- Job: a pillar in a quadcopter's body that holds the top plate above the clamp plate and also serves as the nut for an arm bolt.
- Datum: the clamp plate's top face, on the pillar's axis. The top plate's underside is at 24 mm.
- From below, an M3 bolt reaches 6 mm past the datum. From above, an M3 screw reaches 7 mm below the top plate. Both pass through 3.2 mm holes.
- Motor leads 3 mm thick pass with their centres about 4.8 mm from the axis, at heights of 8 to 17 mm.
- Load: at worst the arm bolt pulls with 216 N, besides its tightening. The motors' vibration is constant.
- Outdoors, dry air.
- 2,000 a year.

The pillar has to take a screw at each end, so I turn it from 6061-T6 bar and tap both ends M3, 8.5 mm deep. That is more than either screw's reach. The drillings go 10.5 mm deep and leave 3 mm of solid metal between them in the 24 mm length.

The lower bolt engages over 6 mm. Taking half the thread's cylinder as metal, π × 3 × 6 / 2 = 28 mm², so 216 N makes about 8 MPa in shear.

The ends are 6 mm across, which gives the plates a ring to bear on round their 3.2 mm holes. Between them the pillar narrows to 5 mm, with 3 mm long tapers. The motor leads then have at least 0.6 mm of air, where a straight 6 mm pillar would leave 0.3 mm. A 0.3 mm chamfer breaks each end's edge.

The part in build123d (millimetres):

```python
"""Short standoff."""

from build123d import *

PLATE_T = 3
ARM_T = 8
FOOT_H = 11
BAY_H = 35  # between bottom plate and top plate
DECK = FOOT_H  # top of the bottom plate, underside of the arms
ARM_TOP = DECK + ARM_T
CLAMP_TOP = ARM_TOP + PLATE_T
ROOF = DECK + BAY_H
POST_D, POST_WAIST, POST_END, POST_BLEND, POST_TAP, POST_DRILL = 6, 5, 5, 3, 8.5, 10.5
HANGING = (Align.CENTER, Align.CENTER, Align.MAX)


def section(points):
    """The half section (radius, z) of a turned piece."""
    with BuildSketch(Plane.XZ) as sketch:
        Polygon(*points, align=None)
    return sketch.sketch


def post_profile(length):
    end, waist = POST_D / 2, POST_WAIST / 2
    half = [(end - 0.3, 0), (end, 0.3), (end, POST_END), (waist, POST_END + POST_BLEND)]
    return half + [(r, length - z) for r, z in reversed(half)]


length = ROOF - CLAMP_TOP

with BuildPart() as part:
    revolve(section([(0, 0), *post_profile(length), (0, length)]), Axis.Z)
    for plane in (Plane.XY.offset(length), Plane.XY.rotated((180, 0, 0))):
        with Locations(plane):
            Cylinder(1.5, POST_TAP, align=HANGING, mode=Mode.SUBTRACT)  # M3
            Cylinder(1.25, POST_DRILL, align=HANGING, mode=Mode.SUBTRACT)

result = part.part
```
